Where a fork's vertical shank meets its blade, a gusset is wanted on the shank's left side. The datum is the shank's centre at the blade's top. The shank is a tube 80 wide, 50 deep and 8 thick, with corners of 12 radius; its left face is 40 out. The blade's top reaches 80 out and begins to bend down at 54. It is 8 thick, and under it a rib 15 thick runs forward, with its middle 50.5 out. Behind the shank a heel plate rises to 80. At the hydraulic relief the joint carries 3.5 kN m, which tips the blade down, shared with a gusset on the right; above the heel the moment falls, to 2.1 kN m at a height of 160. Pallets slide up to the shank, so nothing may stand more than 20 ahead of its front face. The foot must be welded through to the blade from the open side. 600 are needed a year.

Alone, the shank has 22.6 cm³ and would see about 155 MPa right at its weld. Two gussets of 20 mm S355, as deep as the shank, bring that down to about 89. They can end at 160, where the tube by itself is at about 93 MPa.

Up to the heel plate's top the gusset is the full 50 deep. From 80 to 160 it narrows to 26, the flat between the tube's rounded corners, so the stiffness doesn't stop at a step.

At the foot a toe runs 14 ahead of the shank and rises 14, blended with a 20 radius. It moves the end of the weld away from the corner, and stays inside the pallet's limit.

The outline is laser cut. A 45° bevel is milled along the foot's outer side, 18 of the 20 thickness, with a root face of 2 next to the shank, so the weld goes through from the side that the torch can reach. The bevel also takes away most of the toe, so there the weld is built up to the toe's outline and ground smooth.

The part in build123d (millimetres):

```python
"""Left fork knee. The origin lies in the middle of its thickness, 50 left of the shank's centre, at the blade's top; y points ahead."""

from build123d import *

SHANK = (80, 50)
SHANK_R = 12
HEEL_H = 80
KNEE = (160, 20)
KNEE_TOE = 14
ROOT_FACE = 2
CUT = Mode.SUBTRACT


def make_fork_knee():
    """Stands over a rib, on the shank's right side. Its foot is bevelled on the open side, to be welded through to the blade."""
    (height, t), half = KNEE, SHANK[1] / 2
    with BuildPart() as p:
        with BuildSketch(Plane.YZ) as s:
            Polygon((-half, 0), (half + KNEE_TOE, 0), (half + KNEE_TOE, 2), (half, KNEE_TOE), (half, HEEL_H), (half - SHANK_R, height), (SHANK_R - half, height), (-half, HEEL_H), align=None)
            fillet(s.vertices().sort_by_distance((half, KNEE_TOE))[0], 20)
        extrude(amount=t / 2, both=True)
        with BuildSketch(Plane.XZ):
            Polygon((ROOT_FACE - t / 2, 0), (t / 2, 0), (t / 2, t - ROOT_FACE), align=None)
        extrude(amount=half + KNEE_TOE, both=True, mode=CUT)
    return p.part


right = make_fork_knee()
with BuildPart() as p:
    mirror(right, Plane.YZ)

result = p.part
```
